A hand-turned M42 x 4.5 screw shifts a heavy sliding block just ahead of the rear beam of a crusher, and reaches it through a hole of 54 in the beam's front web. It pushes forward with up to 6.7 kN, so its nut is pushed rearward. Afterwards the screw is locked by backing it off, which pulls the nut forward with up to the same force. That nut is your part.

It sits in a fixed plate 31.75 thick, in a hole of 83. The plate closes the rear of a box whose floor and roof are 204 apart, with the hole midway. Take the plate's front face as datum. The screw must run square to it and in line with a socket in the block, about 390 mm ahead.

The plate becomes part of a large welded frame that is stress-relieved afterwards. The screw is used a few times a month, in dust, and must still turn by spanner after years. One per machine, 60 a year.

The thrust goes rearward, so a flange on the front side should take it. I give the bush a flange of 100 diameter and 25 thick that bears on the plate's front face. The weld round the rear end keeps it from turning and takes the forward pull of the locked screw: with a leg of 7 mm, 6700 / (π × 82 × 4.9) = 5 MPa.

The body is 82, which slips into the 83 hole, and stands 10 mm out behind the plate. That leaves an edge for the weld, with a 3 mm chamfer at the rim. The thread runs through all 66.75 mm, about 1.6 times the screw's diameter, and so guides a long screw as well as driving it.

It is turned from S355 bar, which welds readily. The hole is drilled and tapped only after the frame has been welded and relieved. Cut earlier, the thread would shrink and tilt with the weld, and the screw would miss its socket.

The model, in CadQuery:

```python
"""Jack bush."""

import cadquery as cq

T32 = 31.75
BUSH_D, BUSH_PROUD, BUSH_FLANGE_D, BUSH_FLANGE_T = 82, 10, 100, 25
JACK_D = 42
JACK_CHAMFER = 3

top = T32 + BUSH_PROUD

result = (
    cq.Workplane("XY")
    .circle(BUSH_FLANGE_D / 2)
    .extrude(-BUSH_FLANGE_T)
    .union(cq.Workplane("XY").circle(BUSH_D / 2).extrude(top))
    .faces(">Z")
    .edges()
    .chamfer(JACK_CHAMFER)
    .cut(
        cq.Workplane("XY", origin=(0, 0, -BUSH_FLANGE_T))
        .circle(JACK_D / 2)
        .extrude(BUSH_FLANGE_T + top)
    )
)
```
